- Task: share 60 L/min of coolant among three spray pipes in a wire saw's cutting room.
- Datum: a point on the flat, upright face of the roller frame, at machine middle and at the pipes' height.
- Spray pipes: 20 mm outside, 16 mm bore, square to the face at x = -268, 0 and 268. The fitter turns each pipe to aim it and then locks it with a nut 24 mm across flats.
- Supply: a tube of 25 mm outside and 19 mm bore comes from below at x = -260, 15 mm ahead of the face.
- Room: roller ends turn 40 mm ahead of the face. Bearing units of 130 mm diameter sit at x = ±360, 40 mm above the datum, and stand 18 mm ahead of the face at almost full width.
- Pressure: up to 1.3 bar.
- The coolant carries fine abrasive, so the inside must be open to a brush.
- 40 a year.

One bar of 304, 580 x 45 x 35 mm, does the work of a welded manifold. It is milled and drilled. At 35 mm it stays 5 mm behind the roller ends.

A 16.5 mm bore runs from end to end. Both mouths are threaded M18 x 1.5 for plugs; with these out, a brush passes straight through. This works only with the bar off the machine. In place, the bearing units stand across the bore's line about 20 mm from each mouth, and a plug's 23 mm head strikes them after 7 of the 10 mm that it must unscrew. For cleaning, the pipes and the three fixing screws come out, and the bar comes off with its supply tube. Beyond the inlet the bore carries 40 L/min for two pipes, at 3.1 m/s. That costs about 0.05 bar of velocity head, so the even split is still to be tested.

The pipes screw into M20 x 1.5 threads, which lets them turn for aiming. The supply tube sits 15 mm deep in a 25.2 mm socket and is welded there.

Three 6.6 mm holes take the fixing screws. They lie 21 mm below the pipes' line, so a 10 mm screw head clears the middle lock nut by 2 mm.

The part in FreeCAD (millimetres):

```python
"""Spray header, drawn on its back: the origin is the datum on the roller frame's face, y runs up and z ahead of the face."""

import FreeCAD as App
import Part
from FreeCAD import Vector

SIDES = (-1, 1)  # left, right
PUMP_X = -260
SPRAY_X = 268
SPRAY_D = 20
HEADER_X, HEADER_T, HEADER_BORE_Z = 290, 35, 15
FINE_PITCH = 1.5
PIPE_PLUG = 18
PLUG_L = 10
HEADER_SCREWS = [(x, -21) for x in (-200, 0, 200)]
SPRAY_SEAT = HEADER_T - 9
RISER_X = PUMP_X
RISER_D = 25
CLEAR = {3: 3.2, 4: 4.5, 5: 5.5, 6: 6.6, 8: 9, 10: 11, 12: 13.5, 16: 17.5, 20: 22}
WAYS = {"x": Vector(1, 0, 0), "y": Vector(0, 1, 0), "z": Vector(0, 0, 1)}


def drill(body, d, start, end, at, axis="z"):
    low = min(start, end)
    for u, v in at:
        base = {"x": Vector(low, u, v), "y": Vector(u, low, v), "z": Vector(u, v, low)}[axis]
        body = body.cut(Part.makeCylinder(d / 2, abs(end - start), base, WAYS[axis]))
    return body


def core_size(d, pitch):
    return round(d - pitch, 1)


def spray_ports():
    """One near each end of the header, and one at its middle."""
    return [(s * SPRAY_X, 0) for s in (*SIDES, 0)]


bore = [(0, HEADER_BORE_Z)]
header = Part.makeBox(2 * HEADER_X, 45, HEADER_T, Vector(-HEADER_X, -30, 0))
header = drill(header, core_size(PIPE_PLUG, FINE_PITCH), -HEADER_X, HEADER_X, bore, "x")
for s in SIDES:  # with both plugs out it can be brushed through
    header = drill(header, PIPE_PLUG, s * HEADER_X, s * (HEADER_X - PLUG_L - 1), bore, "x")
header = drill(header, core_size(SPRAY_D, FINE_PITCH), HEADER_BORE_Z - 10, HEADER_T, spray_ports())
header = drill(header, SPRAY_D, SPRAY_SEAT - 0.5, HEADER_T, spray_ports())
header = drill(header, 19, -30, 0, [(RISER_X, HEADER_BORE_Z)], "y")
header = drill(header, RISER_D + 0.2, -30, -15, [(RISER_X, HEADER_BORE_Z)], "y")
header = drill(header, CLEAR[6], 0, HEADER_T, HEADER_SCREWS)

result = header.removeSplitter()
Part.show(result)
```
